- Purpose: hang a 1.2 kg safety scanner upside down in the corner of a mobile robot, so that its beam can be levelled.
- Datum: the scanner's vertical axis; x points outward along the corner's diagonal, heights are from the floor.
- Scanner: top face at 295 mm, with M5 threads at (10, 0), (−34, 20) and (−34, −20).
- Levelling: three hollow screws, M12 × 1 and 8 mm long, turn in this part and press on the scanner's top. They show 3 mm below it at mid setting.
- Support: a 30 mm square aluminium post, turned 45° to x, with its nearest edge at (−97.6, −1.4).
- Above: the cover's underside, at 307 mm.
- Shocks from floor joints: 3 g.
- Twenty a year.

A flat bracket is enough, laser cut from 5 mm sheet of 5052. With the 3 mm gap, 5 mm uses the whole length of the levelling screws. The top is then at 303 mm, and low screw heads still fit under the cover.

The inner end has a right-angled notch that fits round two faces of the post. It sets the arm's direction, and gives weld on both faces.

Near the post the arm is about 57 mm wide, but the notch is only 10.4 mm deep, so arm and post meet over just 21 mm of that width. The scanner's weight on a lever of about 88 mm gives 1.0 N m, so 3 g make 3.1 N m. The stress at the weld is 3,100 × 6 / (21 × 5²) = 35 MPa, a little over half of the 65 MPa or so at which 5052 yields once welding has softened it. Toward the scanner the outline closes round the front screw.

The three holes are tapped M12 × 1. Front and rear screws are 44 mm apart, so one turn of the front one tilts the beam by 1.3°.

CAD program (OpenSCAD, mm):

```openscad
// Scanner arm. From the scanner's axis, with z from the arm's underside, 298 mm above the floor; its notch is welded round a load post.

$fn = 96;
eps = 0.01;

SCANNER_AT = [388, 233];
SCANNER_TURN = 45;
SCANNER_SCREWS = [[10, 0], [-34, -20], [-34, 20]];
LEVELLER = 12;
FRAME_T = 5;
POST = 30;
POST_X = 305;
POST_Y = 148;

module bore(d, z0, z1) {
    translate([0, 0, z0 - eps])
        cylinder(d = d, h = z1 - z0 + 2 * eps);
}

// Arcs and tangents round circles [u, v, radius].
module outline(circles) {
    hull()
        for (c = circles)
            translate([c[0], c[1]])
                circle(r = c[2]);
}

difference() {
    linear_extrude(FRAME_T)
        outline([[4, 0, 20], [-40, 26, 8], [-104, 24, 4], [-104, -24, 4], [-40, -26, 8]]);

    rotate([0, 0, -SCANNER_TURN])
        translate([POST_X - POST / 2 - SCANNER_AT[0], POST_Y - POST / 2 - SCANNER_AT[1], 0])
            cube([2 * POST, 2 * POST, 20], center = true);

    for (p = SCANNER_SCREWS)
        translate(p)
            bore(LEVELLER, 0, FRAME_T);
}
```
